On each side of a warehouse robot a gearbox passes through an opening in a frame wall, and a 2 mm rubber sheet closes the gap round it. This part holds the sheet to the wall. Datum: the gearbox axis, mm.

- The wall's opening is 108 wide, reaches 65 above the axis, has upper corners of 24 radius and is open at the bottom. The wall's lower edge is 60 below the axis.
- The rubber is 136 wide and reaches 75 above the axis.
- M4 threads in the wall at ±61 across, 45 below and 50 above the axis.
- The gearbox, 96 in diameter, moves 10 up and down. The rubber's tongues must bend freely inside the opening.
- Hold the rubber's edge down along the sides and top, not only at the screws.
- Indoors and dry.
- 200 a year.

Screw heads alone would pinch the rubber at four points and let it gape between them. A thin steel frame spreads their force, so I laser-cut an inverted U from 1.5 mm DC01 and zinc-plate it.

Its outside follows the rubber's sides and top, 136 mm wide and up to 75 mm above the axis. Its inside repeats the wall's opening, 108 mm wide and up to 65 mm. The rubber is therefore held right up to the edge and its tongues stay free. That leaves legs 14 mm wide and a top bar of 10 mm. The inner corners have a 24 mm radius, which widens the frame where leg and bar meet.

The legs end 60 mm below the axis, level with the wall's lower edge. Four 4.5 mm holes take the M4 screws, centred in the legs. It stays flat, so it needs no bending.

The part in FreeCAD (millimetres):

```python
"""Skirt clamp."""

import FreeCAD as App
import Part
from FreeCAD import Vector

CLEAR = {3: 3.4, 4: 4.5, 5: 5.5, 6: 6.6, 8: 9, 10: 11}  # clearance holes, ISO 273 medium


def pair(x, y):
    return [(x, y), (-x, y)]


SKIN = 1.5
PLATE = 10
HATCH_R = 2
WHEEL_D = 200
AXLE_Z = WHEEL_D / 2
BELLY = 30
FLOOR_Z = BELLY + PLATE
TUNNEL_TOP = 165
TUNNEL_MOUTH = 54
SKIRT = (68, 175)
SKIRT_SCREWS = pair(61, -45) + pair(61, 50)
WINDOW_R = 12


def span(x0, x1, y0, y1, radius):
    box = Part.makeBox(x1 - x0, y1 - y0, SKIN, Vector(x0, y0, 0))
    corners = [e for e in box.Edges if e.BoundBox.ZLength > SKIN / 2]
    return box.makeFillet(radius, corners)


def holes(points, d):
    return [Part.makeCylinder(d / 2, SKIN + 2, Vector(x, y, -1)) for x, y in points]


def make_skirt_clamp():
    clamp = span(-SKIRT[0], SKIRT[0], FLOOR_Z - AXLE_Z, SKIRT[1] - AXLE_Z, HATCH_R)
    clamp = clamp.cut(span(-TUNNEL_MOUTH, TUNNEL_MOUTH, -AXLE_Z, TUNNEL_TOP - AXLE_Z, 2 * WINDOW_R))
    return clamp.cut(holes(SKIRT_SCREWS, CLEAR[4]))


result = make_skirt_clamp()
Part.show(result)
```
